A window cleaning robot is switched on by a finger on its top. This piece passes the press to a switch inside. Heights are from the cover's outer face, in mm.

1. The cover is 2 thick there and has a round hole of 16.4.
2. The switch plunger lies on the hole's axis, 3.5 across, its top at -2.4. It travels 1.3, needs 1.6 N and springs back.
3. The switch body is 6 x 6 with its top at -4; its board lies at -7.4.
4. Under the cover a window's flange begins 9.7 from the axis.
5. It must be felt by touch, standing at most 1 proud at rest, and must not fall out in any attitude.
6. Outdoor use with wet hands. 60,000 a year.

The switch's spring does the returning, so the piece only has to guide, transmit and stay in. I make it a hollow ABS cap, injection moulded, 16 mm across. That leaves 0.2 mm a side in the hole.

A flange of 18.4 mm under the cover keeps it from coming out, and stays clear of the window's flange at 9.7 mm radius. The face stands 0.8 mm proud at rest and goes 0.5 mm below the cover when the switch is fully down. A central stem, 2.3 mm across at its tip, ends at -2.1, right on the 0.3 mm silicone boot that covers the plunger, so there is no dead travel.

The top is 1.6 mm thick and the skirt about 1.4 mm. The hollow inside is at least 13 mm across and clears the switch's 11 mm boot by 1 mm a side throughout the stroke. Everything is round, so it can be dropped in at any turn. The mould parts under the flange, out of sight.

The button does not keep water out: a wet finger works it through the 0.2 mm gap and past the flange, and an open switch and its board would get wet. So I ask the board's designer for a round silicone boot over the switch, 0.3 mm thick and 11 mm across, glued to the bare board all round with neutral-cure silicone, and for a coat of lacquer on the rest of the board. The stem ends 0.3 mm above the plunger to leave room for the boot; if it reached down to -2.4, it would hold the plunger 0.3 mm down at rest.

The part in CadQuery (millimetres):

```python
"""Button, at rest about the Z axis. The cover's outer face is at z = 57."""

import cadquery as cq

PCB = 1.6
Z_CEILING = 55
Z_FLAT = 57
BUTTON_D = 16
Z_FLANGE = Z_CEILING - 1.2  # underside of the button's flange
Z_PANEL = 48
PLUNGER_H = 5
BOOT_T = 0.3  # silicone boot over the switch, between plunger and stem

r, face, stem = BUTTON_D / 2, Z_FLAT + 0.8, Z_PANEL + PCB + PLUNGER_H + BOOT_T
button = (
    cq.Workplane("XZ")
    .polyline([
        (0, face),
        (r, face),
        (r, Z_CEILING),
        (r + 1.2, Z_CEILING),
        (r + 1.2, Z_FLANGE),
        (r - 1.4, Z_FLANGE),
        (r - 1.5, face - 1.6),
        (1.2, face - 1.6),
        (1.15, stem),
        (0, stem),
    ])
    .close()
    .revolve(360, (0, 0, 0), (0, 1, 0))
    .faces(">Z")
    .edges()
    .fillet(0.7)
)

result = button
```
